- A robot's forearm is moved by a rod with a ball bearing in each end. This pin joins one end of the rod to a lever; each robot has two, so 600 a year.
- The lever is 4 mm thick, in aluminium. The pin must stay fixed in it.
- The bearing is 4 × 13 × 5 mm. A 0.8 mm washer keeps it off the lever, and its inner ring must be clamped.
- The worst pull is 350 N across the pin, at the bearing's middle, 3.3 mm from the lever. It comes when someone lifts the arm by its tool.
- Free space: 2 mm behind the lever, 11 mm on the rod's side.
- Dry indoor air, no maintenance.

The bearing fixes the journal at 4 mm, so the first question is whether that is enough. 350 N × 3.3 mm on a 3.99 mm section gives 185 MPa. Stainless 303 yields at about 240 MPa, so it holds, and it needs no coating that would spoil the fit.

The pin is pressed into the lever on a thicker shank, 5.02 mm in a 5.00 mm hole. The journal can then pass through the hole without being scored. A head 7.5 mm across and 1.2 mm high fits the 2 mm behind the lever and takes the pull of the nut.

On the rod's side the pin stands out 9 mm. The last 3.9 mm carry an M4 thread, which begins just inside the bearing, so a thin nut clamps the inner ring before it runs out of thread.

Everything is turned and threaded in one chucking, which keeps shank and journal in line.

CAD program (CadQuery, mm):

```python
"""Drive pin."""

import cadquery as cq

FIT = 0.02
PLATE_T = 4
SMALL = (4, 13, 5, 15, 1)
PIN_HEAD = 7.5
PIN_HEAD_H = 1.2
PIN_SHANK = 5  # pressed into the lever, so that the journal passes through untouched
PIN_L = 9
PIN_CHAMFER = 0.5
PIN_JOURNAL = SMALL[0] - FIT / 2  # g6 in the rod's bearing
grip = PLATE_T

pin = (
    cq.Workplane("XZ")
    .polyline(
        [
            (0, -grip - PIN_HEAD_H),
            (PIN_HEAD / 2, -grip - PIN_HEAD_H),
            (PIN_HEAD / 2, -grip),
            ((PIN_SHANK + FIT) / 2, -grip),
            ((PIN_SHANK + FIT) / 2, -PIN_CHAMFER),
            (PIN_JOURNAL / 2, 0),
            (PIN_JOURNAL / 2, PIN_L - PIN_CHAMFER),
            (PIN_JOURNAL / 2 - PIN_CHAMFER, PIN_L),
            (0, PIN_L),
        ]
    )
    .close()
    .revolve(360, (0, 0), (0, 1))
)

result = pin
```
